A clip-on motion sensor needs a seat that locates it on a therapy ball. The sensor's back is 56 × 34 mm with 6 mm corners and a 1 mm chamfer; along its lower edge runs a rebate 44.5 mm long, 1.7 mm deep and 2.25 mm high, and a moulding stub may stand out in the middle of one short end, the left one as seen from the front. The stub needs a room 4 mm wide that reaches 0.4 mm into the seat's rim and 1.5 mm down from its top. The seat lies on a flat metal face, in a window of 59.6 × 37.6 mm with 7.8 mm corners, and may rise 5.5 mm from that face. The face is 34 mm high; its lower edge is only 27.5 mm wide, and it reaches the seat's full length 13 mm higher. Two studs, 36 mm apart on its long middle line, pass through it with 5 mm shanks; their 6 mm hexagon collars stop 1.95 mm above the metal and must hold the seat without rattle. The sensor may turn by no more than 0.5°, and must not latch when fitted the wrong way round. It is pushed on with up to 34 N, many times a day. Quantity: 800 a year.

The sensor slides in and out all day, and the collars need something springy to press on. Acetal does both, and one moulding gives floor, rim and key together.

The plate is 59 × 37 mm and 5.5 mm high, with a 2 mm floor. Its rim leaves 0.15 mm round the sensor, which limits its turning in the plate to about 0.4°. A pocket 0.4 mm deep in one end of the rim clears the moulding stub.

Along the lower side stands a ledge, 44 mm long, 1.6 mm wide and 2 mm high. It enters the sensor's rebate; a sensor that is turned round lands on it and stays 2 mm off on that side. That the latch then stays open, even when pressed askew, has to be tested.

The collars stop 0.05 mm below the floor's surface, so they press it in. To let it spring, the back is hollowed 0.7 mm deep and 14 mm wide round each stud, while the rest lies flat on the metal, save the lower corners, which reach up to 8 mm past it. Even without the rim's help, 34 N on such a corner stresses the floor by only about 20 MPa, which acetal bears. The holes are 5.3 mm along the plate and 5.05 mm across it, between two flats, and the walls have 1° of draft.

The flats are there for the limit on turning. Round holes of 5.3 mm would leave 0.15 mm round each shank, so when a twist overcomes the collars' friction the plate itself would turn by up to 0.3/36, or 0.5°; with the sensor's 0.4° that makes 0.9°, where 0.5° is allowed. Between the flats the plate turns by only 0.05/36, or 0.08°, and the sensor by 0.39° + 0.08° = 0.47° in all. Along the plate the holes keep their 5.3 mm, which takes up differences in the studs' pitch. The 0.03° to spare is only 0.02 mm at the holes, or 0.01 mm in the gap round the sensor. Both are therefore measured on the first mouldings, and the mould's cores, which are made full, are ground to suit.

The model, in CadQuery:

```python
"""Seat plate."""

import cadquery as cq

DRAFT = 1
RIB_DRAFT = 0.6
ROOT_R = 0.3
SEAT_L, SEAT_W, SEAT_R = 59, 37, 7.5
SEAT_FLOOR, SEAT_FILLET = 2, 1  # floor's thickness, and the round at the rim's foot
SEAT_FIT = 0.15  # round the sensor: the rim holds its angle within 0.4 degrees
SEAT_H = 5.5
SEAT_HOLE, SEAT_HOLE_W = 5.3, 5.05  # along the plate, and at most across it: the plate turns on its studs by no more than 0.08 degrees
SEAT_RECESS_D, SEAT_RECESS = 14, 0.7  # the back lies flat on the metal face, and is hollowed round each stud so that the floor springs there
GATE_ROOM_W, GATE_ROOM, GATE_ROOM_H = 4, 0.4, 1.5  # in the rim, for the stub of the sensor base's gate
LEDGE_L, LEDGE_W, LEDGE_H = 44, 1.6, 2
STUD_PITCH = 36
SENSOR_L = 56
SENSOR_W = 34
SEAT_RIM = (SEAT_L - SENSOR_L) / 2 - SEAT_FIT
SIDES = (-1, 1)

STUDS = [(side * STUD_PITCH / 2, 0) for side in SIDES]


def rounded(length, width, radius):
    """A rectangle with round corners."""
    return cq.Sketch().rect(length, width).vertices().fillet(radius)


def stud_hole():
    """A stud's hole, with two flats that hold the plate's angle; it widens toward the back."""
    top = cq.Workplane("XY", origin=(0, 0, SEAT_FLOOR))
    flats = top.rect(2 * SEAT_HOLE, SEAT_HOLE_W).extrude(-SEAT_FLOOR, taper=-RIB_DRAFT)
    pin = top.circle(SEAT_HOLE / 2).extrude(-SEAT_FLOOR, taper=-RIB_DRAFT)
    return pin.intersect(flats)


def ledge():
    """The ledge along the seat's lower side, standing on the floor and rooted in the rim."""
    width = LEDGE_W + SEAT_RIM / 2
    front = -SENSOR_W / 2 - SEAT_FIT + LEDGE_W
    return (
        cq.Workplane("XY", origin=(0, front - width / 2, SEAT_FLOOR))
        .placeSketch(rounded(LEDGE_L, width, ROOT_R))
        .extrude(LEDGE_H, taper=DRAFT)
    )


rim_top = cq.Workplane("XY", origin=(0, 0, SEAT_H))

pocket = rim_top.placeSketch(
    rounded(SEAT_L - 2 * SEAT_RIM, SEAT_W - 2 * SEAT_RIM, SEAT_R - SEAT_RIM)
).extrude(SEAT_FLOOR - SEAT_H, taper=DRAFT)

gate_room = (
    cq.Workplane("XY", origin=(SEAT_RIM - SEAT_L / 2, 0, SEAT_H))
    .placeSketch(rounded(2 * GATE_ROOM, GATE_ROOM_W, ROOT_R))
    .extrude(-GATE_ROOM_H, taper=DRAFT)
)

recesses = (
    cq.Workplane("XY")
    .pushPoints(STUDS)
    .circle(SEAT_RECESS_D / 2)
    .extrude(SEAT_RECESS, taper=45)
)

part = (
    rim_top.placeSketch(rounded(SEAT_L, SEAT_W, SEAT_R))
    .extrude(-SEAT_H, taper=DRAFT)
    .cut(pocket)
    .faces("<Z[-2]")
    .edges()
    .fillet(SEAT_FILLET)
    .cut(gate_room)
    .union(ledge())
    .cut(recesses)
)
for x, y in STUDS:
    part = part.cut(stud_hole().translate((x, y, 0)))

result = part
```
